A tracked inspection robot needs a nose piece that holds its lamps and camera. Datum: front axle at mid-width; x left, y rearward, z up, mm.
- Body opening at y -27.5, between side walls x ±51.5, from a sill at z -19 to the lid at z 19. The sill runs back to y -9, with M3 screws from below at (±12, -14). Two pillars for the lid, 9 mm thick, stand on it at (±25, -14).
- Body stops behind the top corners, y -27.3.
- Six 5 mm LEDs: x -34, -24.5, -15, -5.5 at z 2; x -41 at z -5.2 and 9.2. Their board's front is at y -29.4, with 2.2 mm screws at x -43, z 2 and x -2.6, z -3.5. The solder joints of its socket stand 0.8 mm forward of it at x -10, z -4.8.
- Camera: 10 mm lens barrel at x 41, z 2, front at y -35. Its bracket stands on z -8.2, M3 at x 21.3 and 27.5, y -23.4.
- Track fronts run at 45 mm radius about the axle and must meet obstacles first.
- Load 100 N rearward. Dry use, 40 a year.

A face curved at 36 mm about the axle stays 9 mm behind the track fronts, so a wall meets rubber before it meets the lens. It is PETG, printed standing on its flange.

The wall is 3 mm where it curves. Behind the lamps the inside is flat at y -30.4, so the LEDs' flanges and their board have a plane to sit against; there the wall grows to 5.6 mm. The two outer lamps lie in countersinks, and the lens in a flared recess that leaves its view open.

A 3 mm flange rests on the sill, and a 6 mm tongue behind it takes the inserts for the two screws from below. The 2.4 mm end walls stand in front of the body's stops with 0.2 mm of play, so a 100 N knock goes into the body and does not lever on the screws. A raised seat carries the camera's bracket.

CAD program (FreeCAD, mm):

```python
"""Front cover."""

import math
import FreeCAD as App
import Part
from FreeCAD import Vector

BODY_X, WALL = 55, 3.5  # half width
INNER_X = BODY_X - WALL
RIM_Z = 19
FRONT_Y = -27.5  # the body's front end
NOSE_R, NOSE_WALL, NOSE_FLAT_Y, NOSE_CHAMFER = 36, 3, -30.4, 1.5  # the front cover is curved about the front axle
SILL_Y = -9  # rear edge of the sill under the front cover
COVER_SCREWS = [(-12, -14), (12, -14)]
PLAY = 0.2
INSERT_D = 4
TAPPING_PILOT = 1.7
LED_Z, LED_PITCH, LED_ROW_X, LED_END_X, LED_SPREAD = 2, 9.5, -34, -41, 7.2
LEDS = [(LED_ROW_X + k * LED_PITCH, LED_Z) for k in range(4)] + [(LED_END_X, LED_Z + k * LED_SPREAD) for k in (-1, 1)]
LED_D = 5
LED_FLANGE = 1
CAMERA_X, CAMERA_W, CAMERA_L, CAMERA_Y = 41, 14, 8, -23.4  # a 14 mm FPV camera with M2 side screws
LENS_D = 10
LENS_RECESS_D = 14.5
CAMERA_BASE = 3
CAMERA_SEAT_Z = LED_Z - CAMERA_W / 2 - CAMERA_BASE - PLAY
CAMERA_SCREWS = [(21.3, CAMERA_Y), (27.5, CAMERA_Y)]
LAMP_X = -24
LAMP_SOCKET = (14, 6.8)
LAMP_Y = NOSE_FLAT_Y + LED_FLANGE
LAMP_HOLES = [(-19, 0), (21.4, 5.5)]
UP, DOWN = Vector(0, 0, 1), Vector(0, 0, -1)
FORWARD, BACKWARD = Vector(0, -1, 0), Vector(0, 1, 0)


def block(xs, ys, zs):
    return Part.makeBox(*(b - a for a, b in (xs, ys, zs)), Vector(xs[0], ys[0], zs[0]))


def barrel(r, half_length):
    """A cylinder about the front axle."""
    return Part.makeCylinder(r, 2 * half_length, Vector(-half_length, 0, 0), Vector(1, 0, 0))


def bore(start, direction, d, depth, mouth):
    """A hole that goes from start along direction, with a chamfer or countersink at its mouth."""
    cone = Part.makeCone(d / 2 + mouth, d / 2, mouth, start, direction)
    return cone.fuse(Part.makeCylinder(d / 2, depth - mouth, start + direction * mouth, direction))


half, flange_y, flange_z = INNER_X - PLAY, CAMERA_Y + CAMERA_L / 2, NOSE_WALL - RIM_Z

cover = barrel(NOSE_R, half).common(block((-BODY_X, BODY_X), (FRONT_Y - NOSE_R, FRONT_Y), (-RIM_Z, RIM_Z)))
cover = cover.makeChamfer(NOSE_CHAMFER, [e for e in cover.Edges if isinstance(e.Curve, Part.Circle)])

# hollow back
hollow = barrel(NOSE_R - NOSE_WALL, half - 2.4).common(
    block((-BODY_X, BODY_X), (NOSE_FLAT_Y, NOSE_FLAT_Y + NOSE_R), (flange_z, flange_z + 2 * NOSE_R))
)
cover = cover.cut(hollow)

for part in (
    block((-half, half), (FRONT_Y, flange_y), (-RIM_Z, flange_z)),  # flange on the body's sill
    block((-17, 17), (flange_y - 2, SILL_Y), (-RIM_Z, 6 - RIM_Z)),
    block((CAMERA_SCREWS[0][0] - 4, half), (NOSE_FLAT_Y, flange_y), (-RIM_Z, CAMERA_SEAT_Z)),  # seat of the camera bracket
):
    cover = cover.fuse(part).removeSplitter()

for x, y in COVER_SCREWS:
    cover = cover.cut(bore(Vector(x, y, -RIM_Z), UP, INSERT_D, 6, 0.3))
for x, y in CAMERA_SCREWS:
    cover = cover.cut(bore(Vector(x, y, CAMERA_SEAT_Z), DOWN, INSERT_D, 6, 0.3))

for x, z in LEDS:
    cover = cover.cut(bore(Vector(x, -NOSE_R, z), BACKWARD, LED_D + PLAY, NOSE_R + NOSE_FLAT_Y, 0.4))
for x, z in LEDS[4:]:  # the two outer lamps lie in countersinks
    y = -math.sqrt(NOSE_R**2 - z**2) - 1
    cover = cover.cut(bore(Vector(x, y, z), BACKWARD, LED_D + PLAY, 3, 2.4))

lens_mouth = (LENS_RECESS_D - LENS_D) / 2 - PLAY
cover = cover.cut(
    bore(Vector(CAMERA_X, -NOSE_R, LED_Z), BACKWARD, LENS_D + 2 * PLAY, NOSE_R + NOSE_FLAT_Y, lens_mouth)
)

# clears the socket's solder joints
x, z = LAMP_X + LAMP_SOCKET[0], LED_Z - LAMP_SOCKET[1]
cover = cover.cut(block((x - 3.5, x + 3.5), (NOSE_FLAT_Y - 1.2, NOSE_FLAT_Y), (z - 1.5, z + 1.5)))

# bosses of the lamp board
for x, y in LAMP_HOLES:
    top = Vector(LAMP_X + x, LAMP_Y, LED_Z - y)
    cover = cover.fuse(Part.makeCone(2.2, 2.2 + LED_FLANGE, LED_FLANGE, top, FORWARD))
    cover = cover.cut(bore(top, FORWARD, TAPPING_PILOT, 5.4, 0.3))

result = cover.removeSplitter()
Part.show(result)
```
